- Purpose: lets a cross beam be bolted to the side of a closed tubular post, where no hand can reach in to hold a nut.
- Post: flat face 200 mm wide, wall 4 mm. The part is welded on to it.
- Beam: 200 mm wide and 180 mm high, with a 12 mm thick end flange. Six M16 x 30 bolts come through the flange from the beam's side.
- Bolt positions from the beam's axis: -75, 0 and 75 mm across, 116 mm above and below.
- Worst load: 2.8 kNm at the beam's end, in the vertical plane, when the carriage above stops at peak force.
- Painted steel frame in a dusty hall; taken apart for moving.
- Quantity: 120 a year.

The thread has to be in this part, so its thickness follows from the bolt. A 30 mm bolt through a 12 mm flange leaves 18 mm. A 20 mm plate takes all of it, more than one bolt diameter, and the tip stops 2 mm short of the post's wall.

The load is modest for M16. A moment of 2.8 kNm over rows 232 mm apart is 12 kN, or 4 kN a bolt.

The plate measures 240 x 280 mm. It stands 20 mm proud of the post on each side, which gives a ledge for a fillet weld, and leaves 24 mm from the outer bolts' centres to the top and bottom edges. A window of 150 x 130 mm saves 3 kg.

S235 plate welds readily to the post. It is laser cut, then the six holes are drilled and tapped through.

CAD program (CadQuery, mm):

```python
"""Beam pad."""

import cadquery as cq

WINDOW = (130, 150)
SEAT_T = 20
BEAM_PLATE_W = 240
BEAM_PLATE_H = 280
BEAM_PITCH = 75
BEAM_ROW = 116

window = (
    cq.Workplane("XY")
    .rect(WINDOW[1], WINDOW[0])
    .extrude(SEAT_T)
    .edges("|Z")
    .fillet(20)
)

result = (
    cq.Workplane("XY")
    .rect(BEAM_PLATE_W, BEAM_PLATE_H)
    .extrude(SEAT_T)
    .edges("|Z")
    .fillet(10)
    .cut(window)
    .faces(">Z")
    .workplane(origin=(0, 0, SEAT_T))
    .rarray(BEAM_PITCH, 2 * BEAM_ROW, 3, 2)
    .hole(16)
)
```
